Cutting tool of a robotic lawn mower, turning about an upright spindle at 4,450 rpm in either direction.

- Sweep: 200 across, inside a guard of 105 radius.
- It is clamped against a flat steel disc, 38 across, with two pegs 5 across, 10.5 each side of the axis. The M8 spindle passes through.
- A hand nut clamps it from below. Nut and spindle reach 11 below the tool's clamped underside and must not hang below the cutting edges.
- The nut has two opposite spring pips, 2.7 across, at 17.5 radius. They must find a lock at least every 30°.
- Above, a fixed plate leaves 3 over the clamped face.
- Torque: 0.13 N·m, 0.35 peak; stones and twigs.
- Owners change it by hand.
- 30,000 a year.

Spinning loads this tool more than grass does. Its cranked ends pull outward, 11 below the clamped middle, and try to straighten it: about 6.3 N·m, or at most some 330 MPa on the narrowest section, 30 wide and 2 thick through the spindle hole. Hardened C45 carries that with a wide margin and holds an edge.

A progressive die pierces, trims and cranks the strip. The ends drop 11 through 30° bends, just enough to bring the edges level with the spindle's end. The bends start about 31 from the axis, outside the clamping disc.

Sixteen 3 mm holes form a ring at 17.5 radius, so the nut's pips lock every 22.5°. Two 5.2 holes take the pegs, and 8.2 clears the spindle.

Each end is ground on both sides at 25° from 62 outward, which gives four edges: two for each direction. The sharp line lies on the underside, lowest in the grass.

CAD program (FreeCAD, mm):

```python
"""Blade. A cranked bar, sharpened for both directions. z = 0 is the underside of its ends, 11 below the clamped underside."""

import math
import FreeCAD as App
import Part
from FreeCAD import Vector

BLADE_R, BLADE_W, BLADE_T, BLADE_CRANK, BLADE_BEND, BLADE_BEND_R, BLADE_FLAT, BLADE_EDGE, BLADE_BEVEL = 100, 44, 2, 11, 30, 4, 32, 62, 25
PEG_R = 10.5
PEG_D = 5
SPINDLE_D = 8
LOCK_R = 17.5
LOCK_D = 3
LOCK_HOLES = 16


def tan(degrees):
    return math.tan(math.radians(degrees))


def polar(radius, degrees):
    return radius * math.cos(math.radians(degrees)), radius * math.sin(math.radians(degrees))


def lock_holes():
    return [polar(LOCK_R, 360 * k / LOCK_HOLES) for k in range(LOCK_HOLES)]


def blade_bevels():
    """The four cutting edges, each as its start and end; the steel lies to the left."""
    near, far, y = BLADE_EDGE, BLADE_R + 2, BLADE_W / 2
    return [((near, -y), (far, -y)), ((far, y), (near, y)), ((-far, -y), (-near, -y)), ((-near, y), (-far, y))]


def cylinder(radius, x=0, y=0):
    return Part.makeCylinder(radius, 4 * BLADE_CRANK, Vector(x, y, -2 * BLADE_CRANK))


def bend_edges(shape, heights):
    """The edges across the bar at these heights, without those of its ends."""
    return [e for e in shape.Edges
            if abs(e.CenterOfMass.y) < 1e-4 and abs(e.CenterOfMass.x) < BLADE_R
            and any(abs(e.CenterOfMass.z - z) < 1e-4 for z in heights)]


foot = BLADE_FLAT + BLADE_CRANK / tan(BLADE_BEND)
miter = BLADE_T / 2 * tan(BLADE_BEND / 2)
end = BLADE_R + 1
top = BLADE_CRANK + BLADE_T

# Side profile with sharp bends
under = [(-end, 0), (-foot + miter, 0), (-BLADE_FLAT + miter, BLADE_CRANK),
         (BLADE_FLAT - miter, BLADE_CRANK), (foot - miter, 0), (end, 0)]
over = [(end, BLADE_T), (foot + miter, BLADE_T), (BLADE_FLAT + miter, top),
        (-BLADE_FLAT - miter, top), (-foot - miter, BLADE_T), (-end, BLADE_T)]
points = [Vector(x, -BLADE_W / 2, z) for x, z in under + over]
profile = Part.Face(Part.makePolygon(points + points[:1]))
blade = profile.extrude(Vector(0, BLADE_W, 0))

# Inside and outside of the bends
blade = blade.makeFillet(BLADE_BEND_R, bend_edges(blade, (BLADE_T, BLADE_CRANK)))
blade = blade.makeFillet(BLADE_BEND_R + BLADE_T, bend_edges(blade, (0, top)))

blade = blade.common(cylinder(BLADE_R)).removeSplitter()

cuts = [cylinder(SPINDLE_D / 2 + 0.1)]
cuts += [cylinder(PEG_D / 2 + 0.1, x) for x in (-PEG_R, PEG_R)]
cuts += [cylinder(LOCK_D / 2, x, y) for x, y in lock_holes()]
for (x0, y), (x1, _) in blade_bevels():
    start = Vector(x0, y, 0)
    land = Part.Face(Part.makePolygon([
        start,
        Vector(x0, y - math.copysign(2 * BLADE_T / tan(BLADE_BEVEL), y), 2 * BLADE_T),
        Vector(x0, y, 2 * BLADE_T),
        start,
    ]))
    cuts.append(land.extrude(Vector(x1 - x0, 0, 0)))

result = blade.cut(cuts).removeSplitter()
Part.show(result)
```
